The shaft carries the rotor of a servo motor and drives a pulley. Stations are in mm behind the motor's mounting face.

- Pulley: 48 k6, from -87 to a shoulder at -5, with a 14 mm keyway open to the end.
- Seal lip on 50 mm, near 3.
- Ball bearings: bore 50 at 14 to 41, bore 40 at 455 to 478, each kept by a circlip.
- Flywheel: bore 60, hub from 58 to 96, 18 mm key, shrunk on from the front.
- Magnet core with end plates: bore 55, from 165 to 405, two opposite 16 mm keys, shrunk on from the rear and kept by a circlip.
- Sensor rotor: bore 20, 25 long from 497.4, clamped by an M8 screw.
- Loads: 215 N m, and 2,700 N across the shaft at -46.
- 400 a year.

Parts arrive from both ends, so the diameters fall both ways from a 66 mm collar at 96 to 104. The flywheel stops against its front and the core against a 61 mm step behind it.

The shaft is C45, 608 mm long, turned from bar. The seal's track is induction hardened, and the journals are ground between centres. Undercuts 0.3 mm deep let the wheel run out at the shoulders. The flywheel and core seats are 0.04 mm over nominal for their shrink fits.

The weakest loaded section is the front circlip groove, 47 mm across. The pull bends it with 2,700 x 0.060 = 162 N m, or 16 MPa, and the torque adds 10.5 MPa of shear. Together that is about 24 MPa before notch effects, low for C45.

All keyways lie in one plane, on two opposite sides, so two set-ups mill them. The rear centre also holds the M8 thread.

The model, in CadQuery:

```python
"""Shaft."""

import math
import cadquery as cq

LEAD_IN = 0.8
PILOT_H = 4
STACK_AT = 170
STACK_L = 230
STACK_END = STACK_AT + STACK_L
END_PLATE_T = 5
END_PLAY = 0.3
DISC_AT = 58
DISC_HUB = 38
FRONT_BEARING, FRONT_BEARING_AT = (50, 110, 27), 14  # 6310
REAR_BEARING, REAR_BEARING_AT = (40, 90, 23), 455  # 6308
FRONT_BEARING_END, REAR_BEARING_END = FRONT_BEARING_AT + FRONT_BEARING[2], REAR_BEARING_AT + REAR_BEARING[2]
FRONT_CLIP, REAR_CLIP = (47, 2, 2.15, 5.1, 6.9, 6.3), (37.5, 1.75, 1.85, 4.4, 6, 5.6)  # DIN 471: groove, ring, groove width, back, lug, gap
CORE_CLIP, CORE_CLIP_AT = (52, 2, 2.15, 5.4, 7.2, 6.7), STACK_END + END_PLATE_T + END_PLAY
RESOLVER_AT = 497
RESOLVER_L = 25
RESOLVER_BORE = 20
RESOLVER_LAG = 0.4  # its rotor stands so far behind its stator: the wave spring and the warm frame's growth bring it forward
RESOLVER_ROTOR_AT = RESOLVER_AT + RESOLVER_LAG
SHAFT_L, SHAFT_D = 82, 48  # ISO 775, short, k6
SHOULDER_AT, SHOULDER_EDGE = -PILOT_H - 1, 0.2  # a hub seats here, clear of pilot and seal
SHAFT_OUT = SHAFT_L - SHOULDER_AT
CORE_D, DISC_BORE, SHRINK, K5 = 55, 60, 0.04, 0.01
SHAFT_STEPS = [(SHAFT_D, SHOULDER_AT), (FRONT_BEARING[0] + K5, FRONT_BEARING_END), (59, DISC_AT), (DISC_BORE + SHRINK, DISC_AT + DISC_HUB), (66, DISC_AT + DISC_HUB + 8),
               (61, STACK_AT - END_PLATE_T), (CORE_D + SHRINK, STACK_END + END_PLATE_T + 7), (49, REAR_BEARING_AT), (REAR_BEARING[0] + K5, REAR_BEARING_END + 6),
               (28, RESOLVER_ROTOR_AT), (RESOLVER_BORE - 0.02, RESOLVER_AT + RESOLVER_L - 1)]
SHAFT_END = SHAFT_STEPS[-1][1]
COLLAR, JOURNALS = 4, (0, 1, 3, 6, 8, 10)  # the largest step; those that are ground
UNDERCUT_W, UNDERCUT = 2.5, 0.3  # at ground shoulders
CENTRE_D, CENTRE_PILOT, CENTRE_DEPTH, STUB_CENTRE_D = 8.5, 4, 9, 12  # DIN 332
STUB_THREAD, STUB_DRILL = 18, 24  # M8
OUTPUT_KEYWAY = (-SHAFT_OUT + 30, 80, 14, 5.5, SHAFT_D)
CORE_KEYWAY = (STACK_AT + STACK_L / 2, 220, 16, 6, CORE_D)
CORE_KEY_ANGLES = (0, 180)  # two keys lie opposite each other, which keeps the core in balance
DISC_KEYWAY = (DISC_AT + DISC_HUB / 2 - 1, 28, 18, 7, DISC_BORE)
KEYWAYS = [(OUTPUT_KEYWAY, 0), *((CORE_KEYWAY, a) for a in CORE_KEY_ANGLES), (DISC_KEYWAY, 0)]
KEYWAY_R = 0.5
TAP_DRILL = {3: 2.5, 4: 3.3, 5: 4.2, 6: 5, 8: 6.8, 10: 8.5, 12: 10.5}


def turned(corners):
    """A half section of (radius, z) corners, revolved about the z axis."""
    return cq.Workplane("XZ").polyline(corners).close().revolve(360, (0, 0), (0, 1))


def tapped(d, thread, drill):
    """A blind tapped hole, from z = 0 down."""
    r = TAP_DRILL[d] / 2
    return turned([(0, 3), (d / 2, 3), (d / 2, -thread), (r, -thread), (r, -drill), (0, -drill - 0.36 * r)])


def drilled(d, depth):
    """A blind drilled hole, from z = 0 down."""
    return turned([(0, 1), (d / 2, 1), (d / 2, -depth), (0, -depth - 0.18 * d)])


def shaft_profile():
    """The shaft's half section from front to rear."""
    corners, start = [], -SHAFT_OUT
    for k, (d, end) in enumerate(SHAFT_STEPS):
        r = d / 2
        near = [SHAFT_STEPS[j][0] / 2 if 0 <= j < len(SHAFT_STEPS) else 0 for j in (k - 1, k + 1)]
        lead = [{0: 1.5, 1: SHOULDER_EDGE}.get(k) or min(LEAD_IN, (r - other) / 2) for other in near]
        corners += [(r - lead[0], start), (r, start + lead[0])] if k <= COLLAR else [(r, start)]
        corners += [(r, end - lead[1]), (r - lead[1], end)] if k >= COLLAR else [(r, end)]
        start = end
    return corners


UNDERCUTS = [(round(SHAFT_STEPS[k][0]) - 2 * UNDERCUT, SHAFT_STEPS[k][1] - UNDERCUT_W if k < COLLAR else SHAFT_STEPS[k - 1][1], UNDERCUT_W) for k in JOURNALS]
CLIP_GROOVES = [(FRONT_CLIP[0], FRONT_BEARING_AT - FRONT_CLIP[2], FRONT_CLIP[2]), (CORE_CLIP[0], CORE_CLIP_AT, CORE_CLIP[2]), (REAR_CLIP[0], REAR_BEARING_END, REAR_CLIP[2])]


def centre_hole(d, end, way):
    """Half section of a 60 degree centre."""
    return [(0, end), (d / 2, end), (0, end + way * d / 2 / math.tan(math.radians(30)))]


shaft = turned([(0, -SHAFT_OUT), *shaft_profile(), (0, SHAFT_END)])
for d, z, width in UNDERCUTS + CLIP_GROOVES:
    shaft = shaft.cut(cq.Workplane("XY", origin=(0, 0, z)).circle(d / 2 + 4).circle(d / 2).extrude(width))
for (middle, length, width, depth, d), angle in KEYWAYS:
    keyway = (
        cq.Workplane("YZ", origin=(d / 2 - depth, 0, middle))
        .slot2D(length, width, 90)
        .extrude(depth + 1)
        .faces("<X")
        .edges()
        .fillet(KEYWAY_R)
    )
    shaft = shaft.cut(keyway.rotate((0, 0, 0), (0, 0, 1), angle))
shaft = shaft.cut(turned(centre_hole(CENTRE_D, -SHAFT_OUT, 1)))
shaft = shaft.cut(turned(centre_hole(STUB_CENTRE_D, SHAFT_END, -1)))
shaft = shaft.cut(drilled(CENTRE_PILOT, CENTRE_DEPTH).rotate((0, 0, 0), (1, 0, 0), 180).translate((0, 0, -SHAFT_OUT)))
shaft = shaft.cut(tapped(8, STUB_THREAD, STUB_DRILL).translate((0, 0, SHAFT_END)))

result = shaft
```
